A hand lever locks each folding arm of a drone by pushing a link past dead centre, and must keep more than half of the lock's 1.5 kN after 0.15 mm of wear. From the lever's own pin, the link's pin lies 76 mm outward; both are 5.96 mm thick, and they measure 23.2 and 18.2 mm between their end heads. Beneath the lever sit a lug 17.6 mm wide and 5.5 mm in radius on its own pin, a second lug 17 mm wide over its screw heads, 12 mm outward, and the link, whose eyes are 6 mm wide and 5.5 mm in radius; shut, it must come to rest on a 40 mm tube whose axis is 34 mm below its own pin, with the link's pin 25.7 mm above that axis. A hand gives at most 40 N; 900 levers a year work outdoors.

This lever is also a spring. The link pulls it lengthwise along the pins' line, and if the lever's back lies above that line, the pull bends it.

I mill it from 7075-T6 as a channel, 117 mm long and 23 mm wide, with a 3 mm back. Between the pins the cheeks are cut short, so the section's centre lies 8.3 mm above the pins and its second moment is only 217 mm⁴. At 1.5 kN that gives about 1,500 x 8.3² x 62 / (71,000 x 217) = 0.4 mm, at some 270 MPa. After 0.15 mm of wear, over 60% of the force is left.

The channel is 18 mm wide over the lugs and narrows to 6.4 mm round the link's eye. There, two ears of 6 mm radius hold the pin and land on the tube, which sets the shut position. The tail narrows to 18 mm and runs on to 108 mm, with about 10 mm beneath it for a fingertip.

The part in CadQuery (millimetres):

```python
"""Lever. A channel that lies over the link; x runs from its own pin to the link's."""

import math
import cadquery as cq

UNDER_R = 3.25
EYE_SLOT = 6.4
PIN_D = 6
LEVER_THROW = 76
LEVER_W, LEVER_INSIDE, LEVER_TAIL_W, LEVER_HEEL_W = 23, 18, 18, 16
LEVER_HEEL, LEVER_END, LEVER_WAIST = -9, 108, (62, 68)
LEVER_TOP, LEVER_ROOF, LEVER_POCKET_END = 10.5, 7.5, 62
LEVER_RIB, LEVER_BLEND = 4, 8  # the shallow back is the lock's spring: it gives 0.4 at 1.5 kN, and so takes up wear; drawn straight
CHEEK_R, EAR_R = 5.5, 6


def polar(radius, degrees):
    return radius * math.cos(math.radians(degrees)), radius * math.sin(math.radians(degrees))


def bearing(a, b):
    return math.degrees(math.atan2(b[1] - a[1], b[0] - a[0]))


def touch(point, centre, radius, side):
    """Where a line from the point touches the circle; side 1 keeps the circle on its right."""
    dx, dy = polar(radius, bearing(centre, point) - side * math.degrees(math.acos(radius / math.dist(point, centre))))
    return centre[0] + dx, centre[1] + dy


def lever_side():
    cheek_x = math.sqrt(CHEEK_R**2 - LEVER_RIB**2)
    ear_x = LEVER_THROW - math.sqrt(EAR_R**2 - LEVER_RIB**2)
    side = (
        cq.Workplane("XZ")
        .moveTo(LEVER_HEEL, LEVER_TOP)
        .lineTo(LEVER_HEEL, LEVER_ROOF)
        .lineTo(*touch((LEVER_HEEL, LEVER_ROOF), (0, 0), CHEEK_R, -1))
        .threePointArc((0, -CHEEK_R), (cheek_x, LEVER_RIB))
        .lineTo(ear_x, LEVER_RIB)
        .threePointArc((LEVER_THROW, -EAR_R), (LEVER_THROW + EAR_R, 0))
        .lineTo(LEVER_THROW + EAR_R + 3, 0)
        .lineTo(LEVER_THROW + EAR_R + 12, LEVER_ROOF)
        .lineTo(LEVER_END, LEVER_ROOF)
        .lineTo(LEVER_END, LEVER_TOP)
        .close()
        .extrude(LEVER_W, both=True)
    )
    side = side.edges("|Y").filter(lambda e: abs(e.Center().z - LEVER_RIB) < 1e-6).fillet(LEVER_BLEND)
    return side.edges("|Y").edges(cq.selectors.NearestToPointSelector((LEVER_THROW + EAR_R, 0, 0))).fillet(UNDER_R)


def lever_plan():
    waist, tail = LEVER_WAIST
    half = [(LEVER_HEEL, LEVER_HEEL_W / 2), (-CHEEK_R, LEVER_W / 2), (waist, LEVER_W / 2), (tail, LEVER_TAIL_W / 2), (LEVER_END, LEVER_TAIL_W / 2)]
    return (
        cq.Workplane("XY")
        .polyline([(x, -y) for x, y in half] + half[::-1])
        .close()
        .extrude(2 * LEVER_TOP, both=True)
        .edges("|Z and >X")
        .fillet(2)
    )


def lever_channel():
    """Wide for the two lugs, then narrow for the link's eye."""
    length = LEVER_POCKET_END - LEVER_HEEL + 10
    roof = cq.Workplane("XY", origin=(0, 0, LEVER_ROOF))
    pocket = (
        roof.center(LEVER_POCKET_END - length / 2, 0)
        .rect(length, LEVER_INSIDE)
        .extrude(-2 * LEVER_TOP)
        .edges("|Z")
        .fillet(UNDER_R)
    )
    slot = roof.center(LEVER_END / 2, 0).rect(LEVER_END, EYE_SLOT).extrude(-2 * LEVER_TOP)
    return pocket.union(slot)


pins = (
    cq.Workplane("XZ")
    .pushPoints([(0, 0), (LEVER_THROW, 0)])
    .circle(PIN_D / 2)
    .extrude(LEVER_W, both=True)
)

lever = lever_side().intersect(lever_plan()).cut(lever_channel()).cut(pins)

result = lever
```
